A milling spindle's two front bearings, 75 mm outside and 16 mm wide, need a seat between them and the nose housing that lets cooling water run close to them. Measured rearward from the seat's front end, the rings stand at 12 to 28 and 50 to 66 mm with a spacer between, a cap's spigot fills the first 12 mm, a 54 mm shaft shoulder turns behind 66 mm, and the nose has an 86 mm bore, 72 mm deep to a shoulder, with a water chamber at 17 to 31 mm (3 bar) and, at 39 mm and 356°, an oil-air drilling that must reach the spacer's 2.5 mm feed hole. The bearings load the part with 845 N sideways and 435 N rearward, no water may reach them or the oil-air, and 600 parts a year are needed.

The part is a bearing seat on the inside and a water wall on the outside, so it is stainless steel 420, turned from tube and hardened. Both diameters are ground in one holding, which keeps the bearings concentric with the nose.

- **Fits:** the outside is 86.01 mm, 0.01 mm tight in the nose. That closes the bore by an estimated 0.007 mm, so I grind it to 75.012 mm and the rings still slide in.
- **Wall:** 5.5 mm, with 4 mm left under the seal grooves.
- **Lip:** the last 6 mm narrows to 67 mm. It takes the 435 N from the outer ring and clears the turning shoulder by 6.5 mm. The 0.6 mm corner radius sits inside the ring's chamfer.
- **Seals:** grooves at 12 and 34 mm lie on either side of the water chamber. Their 1.5 mm depth squeezes a 2 mm O-ring by a quarter.
- **Oil-air:** a 3 mm hole at 39 mm, behind the second seal, leads to the spacer's 2.5 mm hole.

The model, in FreeCAD:

```python
"""Bearing sleeve."""

import math

import FreeCAD as App
import Part
from FreeCAD import Vector

EDGE = 0.3
ROOT_R = 0.6
SEAT = 0.01
GROOVE_W = {1.5: 2, 2: 2.65, 2.5: 3.15}  # by the O-ring's cord
RECESS_AT = 22
SLEEVE_SEALS = (12, 34)
FRONT_OUTSIDE = 75
FRONT_WIDTH = 16
FRONT_AT = 34
FRONT_SPACER_L = 22
SHOULDER_AT = FRONT_AT + 2 * FRONT_WIDTH + FRONT_SPACER_L
SLEEVE_D = 86
SLEEVE_EDGE = 0.6
LIP_L = 6
FRONT_LIP_D = 67
SLEEVE_BORE = FRONT_OUTSIDE + 0.012
OIL_IN = 356
OIL_AT = (FRONT_AT + SHOULDER_AT) / 2
OIL_D = 3
OIL_DEPTH = 8
SLEEVE_L = SHOULDER_AT + LIP_L - RECESS_AT


def ring(inner, outer, start, end):
    base = Vector(0, 0, start)
    return Part.makeCylinder(outer / 2, end - start, base).cut(
        Part.makeCylinder(inner / 2, end - start, base)
    )


def seal_groove(face_d, root_d, middle, cord):
    return ring(root_d, face_d, middle - GROOVE_W[cord] / 2, middle + GROOVE_W[cord] / 2)


# Half section in the XZ plane, with its chamfers and the rounded root at the lip
outer_r = (SLEEVE_D + SEAT) / 2
bore_r = SLEEVE_BORE / 2
lip_r = FRONT_LIP_D / 2
lip_z = SLEEVE_L - LIP_L

outline = Part.makePolygon([
    Vector(bore_r, 0, lip_z - ROOT_R),
    Vector(bore_r, 0, SLEEVE_EDGE),
    Vector(bore_r + SLEEVE_EDGE, 0, 0),
    Vector(outer_r - SLEEVE_EDGE, 0, 0),
    Vector(outer_r, 0, SLEEVE_EDGE),
    Vector(outer_r, 0, SLEEVE_L - SLEEVE_EDGE),
    Vector(outer_r - SLEEVE_EDGE, 0, SLEEVE_L),
    Vector(lip_r + EDGE, 0, SLEEVE_L),
    Vector(lip_r, 0, SLEEVE_L - EDGE),
    Vector(lip_r, 0, lip_z + EDGE),
    Vector(lip_r + EDGE, 0, lip_z),
    Vector(bore_r - ROOT_R, 0, lip_z),
])
middle = ROOT_R * (1 - math.sqrt(0.5))
root = Part.Arc(
    Vector(bore_r - ROOT_R, 0, lip_z),
    Vector(bore_r - middle, 0, lip_z - middle),
    Vector(bore_r, 0, lip_z - ROOT_R),
).toShape()
section = Part.Face(Part.Wire(outline.Edges + [root]))
part = section.revolve(Vector(0, 0, 0), Vector(0, 0, 1), 360)

for z in SLEEVE_SEALS:
    part = part.cut(seal_groove(SLEEVE_D + 1, SLEEVE_D - 3, z, 2))

# Oil feed
oil_feed = Part.makeCylinder(
    OIL_D / 2,
    OIL_DEPTH,
    Vector((SLEEVE_D + 1) / 2, 0, OIL_AT - RECESS_AT),
    Vector(-1, 0, 0),
).rotated(Vector(0, 0, 0), Vector(0, 0, 1), OIL_IN)
part = part.cut(oil_feed)

result = part
Part.show(result)
```
